A stepper motor hangs under a gripper's head, and this part joins the two. Datum: the screw's axis and the head's lower face, z up.

The head offers a face 59 mm wide and 22 mm deep, with an 18 mm bore, 2 mm deep, round the axis. The motor is 42.3 mm square, with a 22 mm pilot, 2 mm high, and four M3 threads, 5 mm deep, on a 31 mm square. Its shaft stands 7.5 mm out and should end 1 mm below the screw's end, which is at z = 5. A 14 mm coupling turns between them.

All this goes in from below, through a room 44.5 mm square with 8.5 mm corners and a channel 61 × 26 mm across it. The room's roof is at z = 0.5. The fitter reaches the head's screws only from below, with the motor in place. The load is 0.55 N m of torque and a 0.4 kg motor, no thrust. Yearly need: 500.

The shaft's end must come to z = 4, so the motor's face lies at z = −3.5 and the plate is 3.5 mm thick.

The motor covers the middle, so the screws to the head need a place beside it. Two wings, 59 mm across and 20 mm deep, reach into the channel and carry four M3 at x = ±25.8, y = ±6.5. Their heads clear the motor by about 2 mm, and a key reaches them from below.

The motor's own screws go in from above. With 0.5 mm to the roof, they must be countersunk.

Screw and shaft have to line up, so the plate has a 17.97 mm spigot on top and a 22.03 mm recess for the pilot beneath. A 15 mm hole lets the coupling turn. The square body is 43.9 mm wide, so the room's walls lead it up to the head.

The loads are small, so 6061 will do. It is milled in two holdings and left bare.

The part in CadQuery (millimetres):

```python
"""Motor plate. Here z = 0 is the motor's face, 3.5 mm below the head's lower face."""

import cadquery as cq

LEAD_IN = 0.3
CLEAR = {2: 2.2, 3: 3.4, 4: 4.5}
SINK_D = 6.72
ROOM_S = 44.5
ROOM_R = 8.5
NOSE_W = 59
COUPLING_ROOM_D = 15
MOTOR_PITCH = 31
PILOT_D = 22
PLATE_T, PLATE_GAP, PILOT_DEEP = 3.5, 0.3, 2.2  # the motor room's walls lead the plate to its place
PLATE_S, PLATE_R = ROOM_S - 2 * PLATE_GAP, ROOM_R - PLATE_GAP
WING_D, WING_R, WING_ROOT_R = 20, 5, 2.1
SPIGOT_D = 18
SPIGOT_H = 1.5
SPIGOT_PLAY = 0.03
WING_SCREW_X = 25.8
WING_SCREW_Y = 6.5
BOTTOM = (True, True, False)


def at_wing_root(edge):
    c = edge.Center()
    return abs(abs(c.x) - PLATE_S / 2) < 0.01 and abs(abs(c.y) - WING_D / 2) < 0.01


wings = cq.Workplane("XY").box(NOSE_W, WING_D, PLATE_T, centered=BOTTOM).edges("|Z").fillet(WING_R)
spigot = (
    cq.Workplane("XY")
    .circle((SPIGOT_D - SPIGOT_PLAY) / 2)
    .extrude(PLATE_T + SPIGOT_H)
    .faces(">Z")
    .edges()
    .chamfer(LEAD_IN)
)
pilot = cq.Workplane("XY").circle((PILOT_D + SPIGOT_PLAY) / 2).extrude(PILOT_DEEP)

plate = (
    cq.Workplane("XY")
    .box(PLATE_S, PLATE_S, PLATE_T, centered=BOTTOM)
    .edges("|Z")
    .fillet(PLATE_R)
    .union(wings)
    .edges("|Z")
    .filter(at_wing_root)
    .fillet(WING_ROOT_R)
    .union(spigot)
    .cut(pilot)
    .faces("<Z")
    .edges(cq.selectors.NearestToPointSelector((0, 0, 0)))
    .chamfer(LEAD_IN)
)

result = (
    plate.copyWorkplane(cq.Workplane("XY", origin=(0, 0, PLATE_T + SPIGOT_H)))
    .pushPoints([(0, 0)])
    .hole(COUPLING_ROOM_D)
    .copyWorkplane(cq.Workplane("XY", origin=(0, 0, PLATE_T)))
    .rarray(2 * WING_SCREW_X, 2 * WING_SCREW_Y, 2, 2)
    .hole(CLEAR[3])
    .copyWorkplane(cq.Workplane("XY", origin=(0, 0, PLATE_T)))
    .rarray(MOTOR_PITCH, MOTOR_PITCH, 2, 2)
    .cskHole(CLEAR[3], SINK_D, 90)
)
```
